The housing closes the left wheel's well in a robot. Datum: robot's centre on the floor; x left, y rearward, z up.

- Chassis: joint at z 38.5; screws (91, −58), (144.3, −16), (118, 61.1).
- Arm: pivots at y −40.5, z 38.5, on trunnions Ø8 (x 94 to 96.5) and Ø36 (x 115 to 118); body x 96.5 to 115; its motor, Ø32 round the pivot, sticks out to x 140.
- Arm raised: its tail, radius 23.4 round (y 19.3, z 34), must stop there, 12.25 N.
- Arm's fin: 3 thick, x 101 to 115, radius 26, swings ±12.6° about vertical; must end the drop.
- Tyre: Ø68, x 119 to 137, same centre when raised.
- Spring: from the fin to y 42, x 102.5, z 66; 15 N.
- Drop switch: lies at z 60, (117.5, −27), holes 6.5 apart.
- Deck above: z 71; a rib under it, down to z 65.9, keeps the switch on its pins.

Dusty; 150,000 yearly.

The joint lies at pivot height, so the housing carries the upper halves of both saddles. The arm drops in from above and is trapped when three screws go in.

ABS is enough: the loads are at most 12.25 N at the upper stop, 15 N at the spring and about 20 N at the lower stop. There the spring, 27.8 mm above the pivot, pulls the fin against the roof 22.4 mm from the pivot: 15 × 27.8 / 22.4 = 18.6 N, and the arm's weight adds a little. The roof takes this almost in its own plane. A rib under the roof meets the arm's tail almost straight above the axle. A slot in the roof lets the fin through, and its rear end stops the drop.

Over the wheel the roof is a fender, concentric with the raised tyre, 3 mm off the tread and 1.8 mm thick. At the crown it would run into the deck, so it is open there; the deck itself keeps the same 3 mm.

The spring's hook stands on a gusset against the pull. Beside the slot, a shelf with two pins locates the switch without screws. The core reaches up through a window to form the hook's underside, so no slide is needed.

The model, in build123d:

```python
"""Left wheel housing."""

import math
from build123d import *

WALL = 2
DRAFT = 1
STEEP = 0.6  # draft of tall walls
CLEAR = 2.9
TOP_Z = 78
DECK_Z = 73
SWITCH_PINS = 6.5
SWITCH_T = 5.8
SWITCH_PRESSED = 6.6
WHEEL_D = 68
DROP = 25
PIVOT_Y, PIVOT_Z, ARM_X = -40.5, 38.5, 101
WHEEL_STAGES = [(0.5, 12, 44, 0.35), (0.6, 12, 56, 0.35), (0.8, 14, 50, 0.3)]  # module, pinion, wheel, shift
ARM_NOSE_R = 18
ARM_TAIL_R = 23.2
TRUNNION_D = 8
FIN_R = 26
FIN_T = 3
WELL_ROOF_Z, FENDER_GAP, FENDER_X = 60, 3, 117  # round the tyre when the robot stands on it, and its top leans inboard
ARM_ROOM_X, WHEEL_ROOM_X, WELL_Y, WHEEL_ROOM_Y, SADDLE_Y = (96.4, 115.4), (118.2, 139), (-59.4, 55.8), -22.6, -18  # inside the left well
WELL_SCREWS, WELL_POST_D = [(91, -58), (144.3, -16), (118, 61.1)], 7.4
WHEEL_SPRING_X = 102.5
ANCHOR_Y = 42
DROP_SWITCH_X = 117.5
SIDES = (1, -1)
G1_S, G2_S, ARM_L = (sum(m * (a + b) / 2 for m, a, b, _ in WHEEL_STAGES[:n]) for n in (1, 2, 3))
ARM_UP = math.degrees(math.asin((WHEEL_D / 2 - PIVOT_Z) / ARM_L))
ARM_DOWN = math.degrees(math.asin((WHEEL_D / 2 - DROP - PIVOT_Z) / ARM_L))
SWING = ARM_UP - ARM_DOWN
AXLE_Y = PIVOT_Y + ARM_L * math.cos(math.radians(ARM_UP))


def sin(a):
    return math.sin(math.radians(a))


def cos(a):
    return math.cos(math.radians(a))


def tan(a):
    return math.tan(math.radians(a))


def frame(origin, z_dir=(0, 0, 1), x_dir=None):
    return Plane(origin, x_dir=x_dir, z_dir=z_dir).location


def spot(place, x=0, y=0, z=0):
    return tuple((place * Pos(x, y, z)).position)


def rect(x0, x1, y0, y1, r=0):
    with BuildSketch() as sketch:
        with Locations(((x0 + x1) / 2, (y0 + y1) / 2)):
            Rectangle(abs(x1 - x0), abs(y1 - y0))
        if r:
            fillet(sketch.vertices(), r)
    return sketch.face()


def outline(*points):
    """A closed outline through the points; a point in square brackets is the middle of an arc."""
    edges, ring = [], [*points, points[0]]
    for k, (a, b) in enumerate(zip(ring, ring[1:])):
        if isinstance(b, list):
            edges.append(Edge.make_three_point_arc(a, tuple(b), ring[k + 2]))
        elif not isinstance(a, list):
            edges.append(Edge.make_line(a, b))
    face = Face(Wire(edges))
    return face if face.normal_at().Z > 0 else -face


def straight(face, z0, z1):
    return Solid.extrude(face.moved(Pos(0, 0, z0)), (0, 0, z1 - z0))


def drafted(face, z0, z1, angle=DRAFT):
    """The outline at z0, extruded to z1 and narrowing by the draft angle."""
    solid, way = straight(face, z0, z1), math.copysign(1, z1 - z0)
    walls = [f for f in solid.faces() if abs(f.normal_at().Z) < 0.5]
    return solid.draft(walls, Plane((0, 0, z0), z_dir=(0, 0, way)), angle)


def peg(x, y, d, z0, z1, angle=DRAFT):
    """A round boss or hole of diameter d at z0."""
    plane, height = Plane((x, y, z0), z_dir=(0, 0, z1 - z0)), abs(z1 - z0)
    return Solid.make_cone(d / 2, d / 2 - height * tan(angle), height, plane) if angle else Solid.make_cylinder(d / 2, height, plane)


def bore(x, y, d, z0, z1):
    return peg(x, y, d, z0, z1, 0)


def rod(start, end, d):
    way = Vector(end) - Vector(start)
    return Solid.make_cylinder(d / 2, way.length, Plane(start, z_dir=way))


def box(x0, x1, y0, y1, z0, z1):
    return straight(rect(x0, x1, y0, y1), z0, z1)


def across(face, x0, x1):
    """An outline of (y, z) extruded along x."""
    return Solid.extrude(face.moved(Plane.YZ.offset(x0).location), (x1 - x0, 0, 0))


def join(*features):
    add([solid for feature in features for solid in feature.solids()])


def cut(*features):
    add([solid for feature in features for solid in feature.solids()], mode=Mode.SUBTRACT)


def switch_frame(origin, lever_way, tip_way):
    """A microswitch lying on its side at origin."""
    return frame(Vector(origin) + (0, 0, SWITCH_T / 2), Vector(tip_way).cross(Vector(lever_way)), tip_way)


FIN_STOP_Y = PIVOT_Y + (WELL_ROOF_Z - PIVOT_Z) * tan(SWING / 2) + FIN_T / 2 / cos(SWING / 2)
DROP_SWITCH_Y = PIVOT_Y + FIN_R * sin(SWING / 2) + FIN_T / 2 * cos(SWING / 2) + SWITCH_PRESSED
DROP_SWITCHES = [switch_frame((s * DROP_SWITCH_X, DROP_SWITCH_Y, WELL_ROOF_Z), (0, -1, 0), (-s, 0, 0)) for s in SIDES]


def switch_pin(place, k):
    """A moulded pin in one of a microswitch's two holes."""
    x, y, z = spot(place, k * SWITCH_PINS / 2)
    return peg(x, y, 1.96, z - SWITCH_T / 2 - 1, z + 1.6, 0.5)


def saddles():
    """The arm's two split bearings; each half has a lead-in of 15 degrees."""
    def eye(r):
        y, z = r * cos(15), r * sin(15)
        return Pos(PIVOT_Y, PIVOT_Z) * outline((r / cos(15), 0), (y, z), [0, r], (-y, z), (-r / cos(15), 0), (-y, -z), [0, -r], (y, -z))

    return [across(eye(TRUNNION_D / 2 + 0.15), 93, 98), across(eye(ARM_NOSE_R + 0.15), 114, 119)]


def fender(grow):
    """Round the tyre, where it runs when the arm is up."""
    return rod((90, AXLE_Y, WHEEL_D / 2), (150, AXLE_Y, WHEEL_D / 2), WHEEL_D + 2 * (FENDER_GAP + grow))


def housing_rooms(grow=0):
    """Inside of the left wheel housing: over the arm, over the wheel, and between them."""
    (x0, x1), (x2, x3), (front, rear), roof, g = ARM_ROOM_X, WHEEL_ROOM_X, WELL_Y, WELL_ROOF_Z - 1.8 + grow, grow + 0.2
    return [drafted(rect(x0 - g, x1 + g, front - g, rear + g), PIVOT_Z, roof, STEEP),
            drafted(rect(FENDER_X - g, x3 + g, SADDLE_Y - grow, rear + g), PIVOT_Z, TOP_Z, STEEP) & fender(grow),
            drafted(rect(x1 - 3, x2 + 3, SADDLE_Y - grow, rear + g), PIVOT_Z, roof, STEEP) & fender(grow)]


def crown_window():
    """Over the top of the tyre the deck is the fender."""
    return box(FENDER_X + 0.1, WHEEL_ROOM_X[1] - 0.1, AXLE_Y - 12, AXLE_Y + 12, WELL_ROOF_Z, DECK_Z)


def switch_shelf(z0, z1):
    return box(WHEEL_ROOM_X[0] - 2, DROP_SWITCH_X + 6, DROP_SWITCH_Y - 3.5, DROP_SWITCH_Y + 2, z0, z1)


def anchor_window():
    return box(WHEEL_SPRING_X - 1.5, WHEEL_SPRING_X + 1.5, ANCHOR_Y + 3, ANCHOR_Y + 5, WELL_ROOF_Z - 3, 68)


(x0, x1), (x2, x3), (front, rear) = ARM_ROOM_X, WHEEL_ROOM_X, WELL_Y
with BuildPart() as housing:
    join(drafted(rect(x0 - 2.2, x2 - 0.2, front - 2.1, rear + 2.1), PIVOT_Z, WELL_ROOF_Z, STEEP),
         drafted(rect(FENDER_X - 2.2, x3 + 2.1, SADDLE_Y - 1.8, rear + 2.1), PIVOT_Z, DECK_Z - WALL - 0.2, STEEP) & fender(1.8),
         box(x2 + 1.3, x3 + 2, WHEEL_ROOM_Y - 1.4, SADDLE_Y - 0.2, PIVOT_Z, PIVOT_Z + WALL),
         drafted(rect(x2 - 2, x2 + 0.1, DROP_SWITCH_Y - 3.5, DROP_SWITCH_Y + 2), WELL_ROOF_Z, PIVOT_Z, STEEP),  # under the switch's shelf
         *[peg(x, y, WELL_POST_D, PIVOT_Z, PIVOT_Z + WALL) for x, y in WELL_SCREWS])
    cut(*housing_rooms(), crown_window())
    # The arm rests against this rib when the robot stands on its wheels
    roof = WELL_ROOF_Z - 1.8
    join(box(ARM_X - 1, ARM_X + 6, AXLE_Y - 3, AXLE_Y + 3, WHEEL_D / 2 + ARM_TAIL_R + 0.2, roof + 0.5))
    cut(*saddles(), box(ARM_X - 0.8, x1 - 0.1, 2 * PIVOT_Y - FIN_STOP_Y - 0.8, FIN_STOP_Y, roof - 0.5, WELL_ROOF_Z),
        *[bore(x, y, CLEAR, PIVOT_Z, PIVOT_Z + WALL) for x, y in WELL_SCREWS], anchor_window())
    # The spring's anchor, and the switch's shelf and pins
    hook = outline((ANCHOR_Y - 0.2, WELL_ROOF_Z - 1), (ANCHOR_Y + 3, WELL_ROOF_Z - 1), (ANCHOR_Y + 3, 68), (ANCHOR_Y + 4.6, 68), (ANCHOR_Y + 4.2, 69.8), (ANCHOR_Y, 69.8))
    gusset = outline((ANCHOR_Y - 16, WELL_ROOF_Z - 0.5), (ANCHOR_Y + 1, WELL_ROOF_Z - 0.5), (ANCHOR_Y + 1, WELL_ROOF_Z + 2.7), (ANCHOR_Y - 4, WELL_ROOF_Z + 2.7))
    join(across(hook, WHEEL_SPRING_X - 1.5, WHEEL_SPRING_X + 1.5), across(gusset, WHEEL_SPRING_X - 1, WHEEL_SPRING_X + 1),
         drafted(rect(WHEEL_SPRING_X - 4, WHEEL_SPRING_X + 4, ANCHOR_Y + 0.2, ANCHOR_Y + 2.7), WELL_ROOF_Z - 0.5, WELL_ROOF_Z + 4.8),
         switch_shelf(roof, WELL_ROOF_Z), *[switch_pin(DROP_SWITCHES[0], k) for k in SIDES])

result = housing.part
```
